- Holds a small depth camera that watches the floor just ahead of an indoor robot.
- Datum: the underside of the robot's deck, at the centre of the lidar's screw pattern.
- The lidar hangs here from four M3 screws on a 44 x 28 mm rectangle (across x fore and aft). They come down through the deck. Its body is 58 mm square and 38 mm deep.
- The lidar looks out level through a slit 44 to 64 mm below the deck. Nothing may hang into the middle of that band.
- Camera: 44 x 10 x 7 mm, 8 g, with two M3 threads 34 mm apart in its back. The middle of its back sits 35.5 mm ahead of the datum and 40 mm below it, and the camera looks 28° down.
- The deck should need no further holes.
- Dry interior; 3,000 a year.

With 8 g to carry, only the aim matters, so thin sheet will do. I take 1.5 mm DC01, laser cut, bent twice and zinc plated; 3,000 a year do not call for a press tool.

The flat part lies between lidar and deck and shares the lidar's four screws. That saves holes in the deck and ties the camera's position to the lidar's. It costs the lidar 1.5 mm of height. The strip is 58 mm wide, the same as the lidar.

Ahead of the lidar the sheet turns 90° down, about 10 mm clear of the lidar's body. A second bend of 28° tucks the tab back under, so that its front face looks down at the floor. The camera's lowest edge then hangs 48 mm below the deck, 6 mm above the middle of the slit.

The tab ends 5 mm beyond the centres of its screw holes, to stay out of the lidar's view.

CAD program (build123d, mm):

```python
"""Floor camera bracket. -y is ahead and z up; the brief's datum lies at (0, -188, 1.5), on the upper face of the flat part."""

import math
from build123d import *

BAY_T = 1.5
LIDAR_AT = (0, -188)
LIDAR_BOLTS = (44, 28)
FLOOR_CAMERA_BOLTS = [(17, 0), (-17, 0)]
FLOOR_CAMERA_DIP = 28
CUT = Mode.SUBTRACT
BEND_K = 0.38


def grid(a, b, at=(0, 0)):
    """The corners of an a x b rectangle."""
    return [(at[0] + i * a / 2, at[1] + j * b / 2) for j in (-1, 1) for i in (-1, 1)]


def outline(corners, inset=0):
    """A face from anticlockwise corners with their radii, drawn smaller by inset."""
    points, ends = [Vector(c[0], c[1]) for c in corners], []
    for k, corner in enumerate(corners):
        a, b = (points[k] - points[k - 1]).normalized(), (points[(k + 1) % len(points)] - points[k]).normalized()
        turn = math.atan2(a.cross(b).Z, a.dot(b))
        inward = Vector(-a.Y - b.Y, a.X + b.X).normalized()
        tip = points[k] + inward * (inset / math.cos(turn / 2))
        if len(corner) == 2:
            ends.append([tip])
            continue
        radius = max(corner[2] - inset * math.copysign(1, turn), 0.5)
        reach, sag = radius * abs(math.tan(turn / 2)), radius * (1 / math.cos(turn / 2) - 1)
        ends.append([tip - a * reach, tip + inward * math.copysign(sag, turn), tip + b * reach])
    edges = []
    for k, end in enumerate(ends):
        edges.append(Edge.make_line(ends[k - 1][-1], end[0]))
        if len(end) == 3:
            edges.append(Edge.make_three_point_arc(*end))
    return Face(Wire(edges))


def oblong(w, h, r=0, z=0, at=(0, 0), inset=0):
    """A rectangle with round corners at height z."""
    a, b, d, c = grid(w, h, at)
    return Pos(0, 0, z) * outline([(*p, r) if r else p for p in (a, b, c, d)], inset)


def pierce(points, d):
    """Round holes in the open sketch."""
    add([Pos(*p) * Face(Wire.make_circle(d / 2)) for p in points], mode=CUT)


def allowance(t, angle=90):
    """Flat length of a bend whose inside radius is the thickness."""
    return math.radians(abs(angle)) * (1 + BEND_K) * t


HANGER_Y, HANGER_LEG, HANGER_TAB = 226, 26, 11
HANGER_BENDS = [((0, -1), HANGER_Y + allowance(BAY_T) + HANGER_LEG, -FLOOR_CAMERA_DIP), ((0, -1), HANGER_Y, -90)]


def flat_floor_camera_bracket():
    """Lies between lidar and deck, and hangs the floor camera just above the lidar's beam."""
    middle, heel = -HANGER_BENDS[0][1] - allowance(BAY_T, FLOOR_CAMERA_DIP) - HANGER_TAB, LIDAR_AT[1] + LIDAR_BOLTS[1] / 2 + 7
    with BuildSketch() as flat:
        add(oblong(58, heel - middle + 5, 3, at=(0, (heel + middle - 5) / 2)))
        pierce(grid(*LIDAR_BOLTS, LIDAR_AT) + [(x, middle) for x, _ in FLOOR_CAMERA_BOLTS], 3.4)
    return flat.face()


flat = flat_floor_camera_bracket()
t = BAY_T
bends = HANGER_BENDS

with BuildPart() as sheet:
    extrude(flat, t, dir=(0, 0, 1))
    for way, start, angle in bends:
        way, whole = Vector(way), sheet.part.solid()
        hinge = Axis(way * start + Vector(0, 0, 2 * t if angle > 0 else -t), way.cross(Vector(0, 0, angle)))
        flange = split(whole, Plane(way * (start + allowance(t, angle)), z_dir=way), mode=Mode.PRIVATE)
        split(bisect_by=Plane(way * start, z_dir=way), keep=Keep.BOTTOM)
        add([Solid.revolve(edge, abs(angle), hinge) for edge in sheet.faces().group_by(Axis((0, 0, 0), way))[-1]])
        add([tab.translate(-way * allowance(t, angle)).rotate(hinge, abs(angle)) for tab in flange.solids()])

result = sheet.part
```
